We need the front closure of a benchtop screwdriving robot's base, 200 a year. It also presents two controls to a seated operator: an emergency stop on the right (22 mm neck, 47 mm deep behind the panel) and a reset button on the left (19 mm neck, 30 mm deep). The stop gets slapped.

Datum: bench top z = 0, machine centre x = y = 0, x to the rear, y to the operator's left.
- Deck: front edge x = -435, top z = 180.
- Supports: faces at z = 178.5 with M4 threads at x = -440, y = ±133 and ±257.
- Two necks, 59 mm wide at y = ±195, rise through the top from x = -445.5 rearward.
- Base plate: front edge x = -448, z = 20 to 32.
- End cheeks, joined on permanently: inner faces y = ±368.5, upper edges chamfered 20 mm at 45°.
- Mains wiring lies inside the base. An earth lead with an M4 ring terminal comes to the front.

Stay behind x = -560.

The controls should face a seated operator, so the front is a 45° slope, 78 mm down and 78 mm forward. That gives 110 mm of face, with both buttons 65 mm down it at y = ±280. The holes are 22.3 and 19.2 mm.

One 1.5 mm steel sheet, laser-cut and folded three times, makes top, slope, front and underside. The folds stiffen it against a slap on the stop. The cheeks are welded on before powder coating. With nowhere to fasten the earth lead, a mains fault could make the front live. So an M4 x 10 stud for the lead's ring terminal is welded to the inside of the slope at y = 0, 65 mm down it. This too is done before coating, and the stud is masked so that it stays bare of powder.

The top edge stops at x = -435.5, leaving a 0.5 mm seam to the deck, and has four 4.5 mm holes over the supports' threads. Two notches 70 mm wide clear the necks by 5.5 mm a side. The underside ends 0.5 mm short of the base plate. The upper corners are cut back to y = ±348.8, which makes room for the cheeks' chamfers.

The part in FreeCAD (millimetres):

```python
"""Console."""

import math
import FreeCAD as App
import Part
from FreeCAD import Vector


def pm(half, middle=0):
    return (middle - half, middle + half)


def grid(us, vs):
    return [(u, v) for u in us for v in vs]


CLEAR = {3: 3.4, 4: 4.5, 5: 5.5, 6: 6.6, 8: 9.0}
T = 1.5  # all covers
BEND_R = 1.5
BEND = T + BEND_R  # outside radius of a fold
SEAM = 0.5
FOOT_H = 20
HALF_W = 370
REAR = 160
INNER_W, INNER_REAR = HALF_W - T, REAR - T
BASE_FRONT = -448
DECK = 180
UNDER_DECK = DECK - T
SHOULDER = 20  # chamfer along the base's upper edges
CONSOLE_SEAM = -435.5
CONSOLE = [(CONSOLE_SEAM, DECK), (-457, DECK), (-535, 102), (-495, FOOT_H), (BASE_FRONT - SEAM, FOOT_H)]
STOP_Y, RESET_Y, BUTTON_DOWN = -280, 280, 65  # down the console's slope
WELD_STUD = (5.5, 1, 10)  # flange, its height, length; M4, bare of powder
TABLE_Y = 195
SLOT_HALF = 35  # opening in the deck
BED_FRONT = -445.5
END_T = 24
ENDS_X = (BED_FRONT + END_T / 2, INNER_REAR - END_T / 2)
DECK_SCREWS_V = 62
DECK_SCREW_X = 6.5


def block(xs, ys, zs):
    size = [max(s) - min(s) for s in (xs, ys, zs)]
    return Part.makeBox(*size, Vector(min(xs), min(ys), min(zs)))


def drill(place, d, depth):
    """A cutter going down from the place's origin, along its -z."""
    cutter = Part.makeCylinder(d / 2, depth + 2, Vector(0, 0, -depth - 1))
    return cutter.transformed(place.toMatrix())


def trim(plane, corners, depth=T):
    """A cutter for an outline in the sheet whose outside lies in that plane."""
    points = [Vector(u, v, 1) for u, v in corners]
    scrap = Part.Face(Part.makePolygon(points + points[:1])).extrude(Vector(0, 0, -depth - 2))
    return scrap.transformed(plane.toMatrix())


def rounded(points, radius):
    """Edges of an open polyline with its corners rounded."""
    edges = []
    start = points[0]
    for a, p, b in zip(points, points[1:], points[2:]):
        u, v = (a - p).normalize(), (b - p).normalize()
        half = u.getAngle(v) / 2
        reach = radius / math.tan(half)
        middle = p + (u + v).normalize() * (radius / math.sin(half) - radius)
        edges.append(Part.LineSegment(start, p + u * reach).toShape())
        edges.append(Part.Arc(p + u * reach, middle, p + v * reach).toShape())
        start = p + v * reach
    edges.append(Part.LineSegment(start, points[-1]).toShape())
    return edges


def fold(span, corners):
    """Sheet folded all one way, through its outside corners as seen along y, drawn over the span."""
    points = [Vector(x, min(span), z) for x, z in corners]
    ways = [(b - a).normalize() for a, b in zip(points, points[1:])]
    hand = math.copysign(1, ways[0].cross(ways[1]).y)
    inward = [Vector(0, 1, 0).cross(w) * hand for w in ways]
    mitres = [inward[0], *((a + b) * (1 / (1 + a.dot(b))) for a, b in zip(inward, inward[1:])), inward[-1]]
    inside = [p + m * T for p, m in zip(points, mitres)]
    section = Part.Wire(
        rounded(points, BEND)
        + [Part.LineSegment(points[-1], inside[-1]).toShape()]
        + rounded(inside[::-1], BEND_R)
        + [Part.LineSegment(inside[0], points[0]).toShape()]
    )
    return Part.Face(section).extrude(Vector(0, max(span) - min(span), 0))


SLOPE = App.Placement(
    Vector(CONSOLE[1][0], 0, DECK),
    App.Rotation(Vector(0, 1, 0), Vector(-1, 0, -1), Vector(-1, 0, 1), "ZXY"),
)  # y, and down the console's slope
CONSOLE_TOP_SCREWS = grid([ENDS_X[0] - DECK_SCREW_X], [y + v for y in pm(TABLE_Y) for v in pm(DECK_SCREWS_V)])

edge, drop = HALF_W - SHOULDER - 1.2, (SHOULDER + 0.7) * math.sqrt(2)
console = fold(pm(INNER_W), CONSOLE)
for side in (-1, 1):  # the corners make room for the cheeks' chamfers
    console = console.cut(trim(SLOPE, [(side * edge, -2), (side * edge, 1.3), (side * INNER_W, drop), (side * HALF_W, drop), (side * HALF_W, -2)]))
    console = console.cut(block((CONSOLE[1][0], CONSOLE_SEAM), (side * edge, side * HALF_W), (DECK - BEND, DECK)))
    console = console.cut(block((BED_FRONT - SEAM, CONSOLE_SEAM), pm(SLOT_HALF, side * TABLE_Y), (UNDER_DECK, DECK)))

holes = [drill(App.Placement(Vector(x, y, DECK), App.Rotation()), CLEAR[4], T) for x, y in CONSOLE_TOP_SCREWS]
holes.append(drill(SLOPE * App.Placement(Vector(STOP_Y, BUTTON_DOWN, 0), App.Rotation()), 22.3, T))
holes.append(drill(SLOPE * App.Placement(Vector(RESET_Y, BUTTON_DOWN, 0), App.Rotation()), 19.2, T))
console = console.cut(holes)

# the earth lead's stud, welded to the inside
foot = Vector(0, BUTTON_DOWN, -T)
flange = Part.makeCylinder(WELD_STUD[0] / 2, WELD_STUD[1], foot, Vector(0, 0, -1))
stud = flange.fuse(Part.makeCylinder(4 / 2, WELD_STUD[2], foot, Vector(0, 0, -1))).removeSplitter()
console = console.fuse(stud.transformed(SLOPE.toMatrix())).removeSplitter()

result = console
Part.show(result)
```
